A drone's landing legs are tied together by cross braces, and this part is one half of the joint between them. The leg is a 28 mm tube and the brace an 18 mm tube. Their axes meet at the datum, at 83° to each other, and the brace's end stops 16 mm short of it. The brace has a 3.4 mm hole right through it, 38 mm from the datum and square to the plane of the two axes. The legs are already fixed at both ends when the brace goes in, so nothing can be slid on. The joint is therefore parted on the plane of the two axes; you draw one half, and the other mirrors it.

A hard landing pulls the brace away from the leg with about 100 N. The joint must not slip along the leg either, and a dealer must be able to undo it with hand tools. It lives in mud, sun and crop chemicals. We need 120,000 of this half a year.

Two half shells that grip both tubes answer the assembly problem, and glass-filled nylon is stiff enough for 100 N and does not rust. It is injection-moulded, with both half bores and all three screw holes drawing in one direction.

The shells are 3 mm thick round both tubes. The leg is held over 60 mm of length, so the brace can't rock on it. A 3.7 mm web joins the two sleeves and carries three 8 mm posts for M3 through-screws with nuts.

Two screws stand beside the leg and squeeze it. The third, 38 mm out, passes through the brace itself, so the pull doesn't rely on friction there. Each half stops 0.3 mm short of the parting plane. The resulting 0.6 mm gap lets the screws clamp the tubes before the halves meet.

The model, in build123d:

```python
"""Brace clamp A. Half of a split tee. The halves stand 0.6 apart, so that their screws squeeze the leg."""

from math import cos, radians, sin, tan
from build123d import *

LEG_D = 28
BRACE_D = 18
CLAMP_H = 12.5
CLAMP_SCREWS = ((23, 20), (19, -20), (38, 0))


def poly(points, r=0):
    """A flat outline. A corner is rounded by r, or by a third number of its own."""
    return Face(rounded_path(points, r, closed=True))


def rounded_path(points, r, closed=False):
    corners, stops = [Vector(p[0], p[1]) for p in points], []
    for k, here in enumerate(corners):
        radius = points[k][2] if len(points[k]) > 2 else r
        if not radius or not closed and k in (0, len(corners) - 1):
            stops.append((here, None, here))
            continue
        back, on = (corners[k - 1] - here).normalized(), (corners[(k + 1) % len(corners)] - here).normalized()
        half = radians(back.get_angle(on)) / 2
        stops.append((here + back * radius / tan(half), here + (back + on).normalized() * radius * (1 / sin(half) - 1), here + on * radius / tan(half)))
    edges = []
    for k, stop in enumerate(stops):
        if stop[1] is not None:
            edges.append(Edge.make_three_point_arc(*stop))
        following = stops[(k + 1) % len(stops)][0]
        if (closed or k < len(stops) - 1) and (following - stop[2]).length > 1e-6:
            edges.append(Edge.make_line(stop[2], following))
    return Wire(edges)


def rect(x0, x1, y0, y1, r=0):
    return poly([(x0, y0), (x1, y0), (x1, y1), (x0, y1)], r)


def oblong(half_x, half_y, r=0, x=0, y=0):
    return rect(x - half_x, x + half_x, y - half_y, y + half_y, r)


def disc(d, x=0, y=0):
    return Face(Wire.make_circle(d / 2, Plane((x, y, 0))))


def polar(r, angle):
    return r * cos(radians(angle)), r * sin(radians(angle))


def prism(face, z0, z1, draft=0, on=Plane.XY):
    """The sketch drawn at z0 and extruded to z1, narrowing by the draft."""
    solid = Solid.extrude(face.moved(Pos(0, 0, z0)), (0, 0, z1 - z0))
    if draft:
        walls = [f for f in solid.faces() if abs(f.normal_at().Z) < 0.5]
        solid = solid.draft(walls, Plane((0, 0, z0), z_dir=(0, 0, z1 - z0)), draft)
    return solid.moved(on.location)


def pad(faces, z0, z1, draft=0, on=Plane.XY, mode=Mode.ADD):
    add([prism(face, z0, z1, draft, on) for face in (faces if isinstance(faces, list) else [faces])], mode=mode)


def pocket(faces, z0, z1, draft=0, on=Plane.XY):
    pad(faces, z0, z1, draft, on, Mode.SUBTRACT)


def spun(profile, on=Plane.XY):
    """The (radius, z) profile revolved."""
    return Solid.revolve(poly(profile).moved(Plane.XZ.location), 360, Axis.Z).moved(on.location)


def turned(profile, on=Plane.XY, mode=Mode.ADD):
    add(spun(profile, on), mode=mode)


CLAMP_LEG = Plane((0, 0, 0), (0, 0, 1), (*polar(1, 83), 0))
hand = 1

with BuildPart() as clamp:
    turned([(0, -31), (17, -30), (17, 30), (0, 31)], CLAMP_LEG)
    turned([(0, 0), (12, 0), (12, 45), (0, 46)], Plane.YZ)
    pad(poly([(4, -28), (23, -28), (42, -10), (42, 10), (28, 26), (10, 27)], 3), 0, hand * 4, 2)
    pad([disc(8, *p) for p in CLAMP_SCREWS], hand * CLAMP_H, 0, -1)
    pocket(disc(LEG_D + 0.04), -40, 40, 0, CLAMP_LEG)
    pocket(disc(BRACE_D + 0.04), 0, 50, 0, Plane.YZ)
    pocket([disc(3.4, *p) for p in CLAMP_SCREWS], hand * CLAMP_H, 0, -0.6)
    pocket(oblong(60, 60), hand * 0.3, -hand * 30)

result = clamp.part
```
